This part carries a heated vacuum gauge's case on its oven and keeps the heat out of the case. z runs forward from the underside of the oven can.

- The can's floor is at 100 °C, with 4 mm of foam behind it.
- Three M3 screws, 19.5 mm from the axis at 0, 120 and 240°, pass from the inlet side through this part and the can into a collar. An 8 mm disc spring under each head gives 330 N.
- Two case halves bear on it at z = -0.5, 33.5 mm from the axis at 90 and 270°. Each has a radial M4 screw reaching 5.3 mm further in.
- Near its front the case closes round the edge of a 65 mm circuit board, with 0.1 mm play all round, from z = 68.1 to 69.7. The board stands on the oven.
- The inlet's 30 mm flange must pass through.
- Side load on the case: 100 N at z = 80.5.

Room: inside a 69.8 mm bore, from z = -8.3 to 4.5, outside the can's 49 mm foot. We need 3,000 a year.

The plate has to be stiff and still pass little heat, so I mould it in PBT-GF30 V0. It touches the can only on three feet, 4 mm above its floor. They pass about 0.3 W/mK × 97 mm² / 4 mm = 0.007 W/K, or 0.4 W at 60 K. The three stainless screws bridge them and can bring 16 W/mK × 15 mm² / 8.5 mm = 0.028 W/K, or 1.7 W more, to the plate's rear face. That makes up to 2.1 W in all.

Each foot carries 330 N / 32 mm² = 10 MPa, and the disc springs follow its creep. The plate would tip on its feet at 990 N × 13.4 mm = 13.3 N·m; the push gives 100 N × 80.5 mm = 8.1 N·m.

Between the feet the floor is 2.5 mm thick, which leaves the 4 mm for foam. A rim stiffens it. The 31 mm centre hole clears the flange by 0.5 mm all round.

Two lugs rise to the case screws. A push along their line loads them by 100 × 81 / 67 = 121 N, one up and one down. A push across it would swing the case about its two screws; the circuit board's edge stops that after the 0.1 mm play, with 100 × 81 / 69.4 = 117 N. Their 5 mm holes, 7 mm deep, take M4 metal inserts and are formed by slides.

The part in FreeCAD (millimetres):

```python
"""Mounting plate.

Here z = 0 is the plate's rear face, 6.5 mm behind the underside of the oven can.
Sizes that end in _Z count from the case's rear edge.
"""

import math

import FreeCAD as App
import Part
from FreeCAD import Vector

PLAY = 0.1
BOSS_Z = 10
BOSS_FOOT = 33.5
MOUNT_Z, MOUNT_D, MOUNT_T, MOUNT_RIM = 4, 66, 2.5, 6
LUG_W, LUG_L, INSERT_D, INSERT_L = 9, 8.5, 5, 6
PILLAR_D, BOLT_R, PASS_D = 7.5, 19.5, 31
CAN_Z = 10.5
M3_HOLE = 3.4
LUG_H = BOSS_Z - MOUNT_Z + LUG_W / 2


def polar(r, angle):
    return Vector(r * math.cos(math.radians(angle)), r * math.sin(math.radians(angle)), 0)


THIRDS = (30, 150, 270)
BOLTS = [polar(BOLT_R, a - 30) for a in THIRDS]


def tapered(r, height, taper, at=Vector(0, 0, 0), direction=Vector(0, 0, 1)):
    """A round rod that narrows by the taper angle along its direction."""
    return Part.makeCone(r, r - height * math.tan(math.radians(taper)), height, at, direction)


plate = tapered(MOUNT_D / 2, MOUNT_RIM, 1)
pocket = tapered(MOUNT_D / 2 - MOUNT_T, MOUNT_RIM - MOUNT_T, 1,
                 Vector(0, 0, MOUNT_RIM), Vector(0, 0, -1))
plate = plate.cut(pocket)

pillars = [tapered(PILLAR_D / 2, CAN_Z - MOUNT_Z, 1, at) for at in BOLTS]

# lugs for the case screws' inserts
lugs = [Part.makeBox(LUG_W, LUG_L, LUG_H, Vector(-LUG_W / 2, y, 0))
        for y in (-BOSS_FOOT, BOSS_FOOT - LUG_L)]
inserts = [Part.makeCylinder(INSERT_D / 2, INSERT_L + 1,
                             Vector(0, side * BOSS_FOOT, BOSS_Z - MOUNT_Z), Vector(0, -side, 0))
           for side in (1, -1)]

bolt_holes = [tapered(M3_HOLE / 2 - PLAY, CAN_Z - MOUNT_Z, -1, at) for at in BOLTS]
passage = Part.makeCylinder(PASS_D / 2, MOUNT_T)

result = plate.multiFuse(pillars + lugs).removeSplitter()
result = result.cut(inserts + bolt_holes + [passage]).removeSplitter()
Part.show(result)
```
